Each of a climbing robot's four suction cups slides on a stem through the floor. This part guides the stem, and a rubber bellows hangs from it.

- Datum: height above the tank wall, on the stem's axis.
- Stem: 9.9 across, hard anodised, slides 22 in all, unlubricated.
- Floor: underside at 31, 1.5 thick, hole 16.6. An O-ring of 20 x 1.5 must seal beneath it.
- Cross tube on the floor, top at 47.5, holes 16.25.
- Nut above: M16 x 1 from 49.6 to 57.5, with an O-ring of 16 x 1.5 in its foot, from 47.5 to 49.6.
- Bellows: a bead 1.6 thick, stretched on at height 26.7 to 28.3, inner radius 29.2.
- The cup rises to 24.5 below it.
- A collar on the stem must stop at height 55.
- Pull: up to 315 N downward at 70 kPa.
- 120 a year.

Sliding dry on an anodised stem points to acetal, and a round part with one thread is a lathe job.

The lower end is a flat bell, 66 across. It begins at height 25, half a millimetre above the risen cup. A groove 3.5 deep in its rim holds the bellows' bead, which is 0.3 mm tighter than the groove's floor.

The bell's upper face stops 1.2 mm short of the floor, while a boss 20 across touches it. The O-ring lies round that boss, squeezed by a set amount however hard the nut is pulled.

Above, the sleeve is 16 across. It is plain through floor, cross tube and the nut's O-ring, and threaded from 49.6 to its top. Less the thread, 315 N makes about 3.4 MPa.

The bore is 10 across and 30 long, three diameters, so the stem does not jam. The top ends at 55 and is itself the stop for the collar.

CAD program (CadQuery, mm):

```python
"""Guide sleeve."""

import cadquery as cq

LEAD_IN = 0.4
SEAL_DEPTH = 1.2
FLOOR_Z = 31
STEM_D = 10
BELL_R, BELL_Z, BELL_GROOVE_Z, BELL_GROOVE, BELL_GROOVE_DEPTH = 33, 25, 26.7, 1.6, 3.5
GUIDE_D = 16
GUIDE_TOP = 55
GUIDE_SEAL = 20


def make_guide_sleeve():
    """The flat bell, from which the diaphragm hangs, and the stem's guide; its top ends the cup's reach."""
    top, groove = FLOOR_Z - SEAL_DEPTH, BELL_R - BELL_GROOVE_DEPTH
    sleeve = (
        cq.Workplane("XY", origin=(0, 0, BELL_Z))
        .circle(BELL_R).extrude(top - BELL_Z)
        .faces("<Z").edges().chamfer(0.7)
        .faces(">Z").edges().chamfer(LEAD_IN)
        .faces(">Z").workplane().circle(GUIDE_SEAL / 2).extrude(SEAL_DEPTH)
        .faces(">Z").workplane().circle(GUIDE_D / 2).extrude(GUIDE_TOP - FLOOR_Z)
        .faces(">Z").edges().chamfer(0.7)
        .faces(">Z").workplane().hole(STEM_D)
        .faces("<Z").edges(cq.selectors.RadiusNthSelector(0)).chamfer(LEAD_IN)
    )
    ring = (
        cq.Workplane("XY", origin=(0, 0, BELL_GROOVE_Z))
        .circle(BELL_R + 1).circle(groove).extrude(BELL_GROOVE)
    )
    return sleeve.cut(ring)


result = make_guide_sleeve()
```
